The crank of the AGV's lift sits on a keyed 32 mm gearbox shaft. Design what holds it there endways.

Take the crank's outer face as zero. The shaft ends 1 mm below it and has an M12 centre thread. The crank's bore is 32 mm at this face, with an open keyway 10 mm wide that reaches 19.3 mm from the axis, on the side away from the crank pin. The connecting rod sweeps across the shaft's axis with its near face at 9.5 mm, so nothing, screw head included, may reach that far. The crank pin stands 32 mm from the axis, and its collar is 24 mm across.

A countersunk M12 screw, tightened to about 25 kN, pulls the crank against the shaft's shoulder. It must stay tight under a load that comes and goes at each lift. 300 a year.

Two gaps fix this washer. Sideways, the crank pin's collar begins 32 - 12 = 20 mm from the axis, so a 38 mm disc clears it by 1 mm. It still overlaps the 32 mm bore by 3 mm all round, except at the keyway. Endways, 8 mm of thickness leaves 1.5 mm to the rod.

The screw head has to disappear within that. The countersink is 26.9 mm across at 90 degrees and 6.7 mm deep above a 13.5 mm hole, so the head lies flush.

The bearing ring, less the keyway, is about 300 mm². Under 25 kN that is some 83 MPa, which C45 bears without bedding in. Because the shaft ends 1 mm short, the force goes into the crank and not into the shaft's end.

It is turned, drilled and countersunk from bar, with a 0.5 mm chamfer on the outer edge.

The model, in FreeCAD:

```python
"""Crank washer."""

import FreeCAD as App
import Part
from FreeCAD import Vector

CRANK_WASHER_D = 38
CRANK_WASHER_T = 8
CRANK_SCREW = 12
LEAD_IN = 0.5
CLEAR = {3: 3.4, 4: 4.5, 5: 5.5, 6: 6.6, 8: 9, 10: 11, 12: 13.5}


def sunk_hole(shape, d, mouth, z):
    """A through hole with a 90 degree countersink of diameter mouth, drilled down from height z."""
    sink = (mouth - d) / 2
    drill = Part.makeCylinder(d / 2, z + 2, Vector(0, 0, -1))
    countersink = Part.makeCone(d / 2, mouth / 2, sink, Vector(0, 0, z - sink))
    return shape.cut(drill).cut(countersink)


d = CRANK_WASHER_D
t = CRANK_WASHER_T
screw_d = CRANK_SCREW

washer = Part.makeCylinder(d / 2, t)
top_edges = [e for e in washer.Edges if e.BoundBox.ZMin > t - 0.01]
washer = washer.makeChamfer(LEAD_IN, top_edges)
washer = sunk_hole(washer, CLEAR[screw_d], 2.24 * screw_d, t)

result = washer.removeSplitter()
Part.show(result)
```
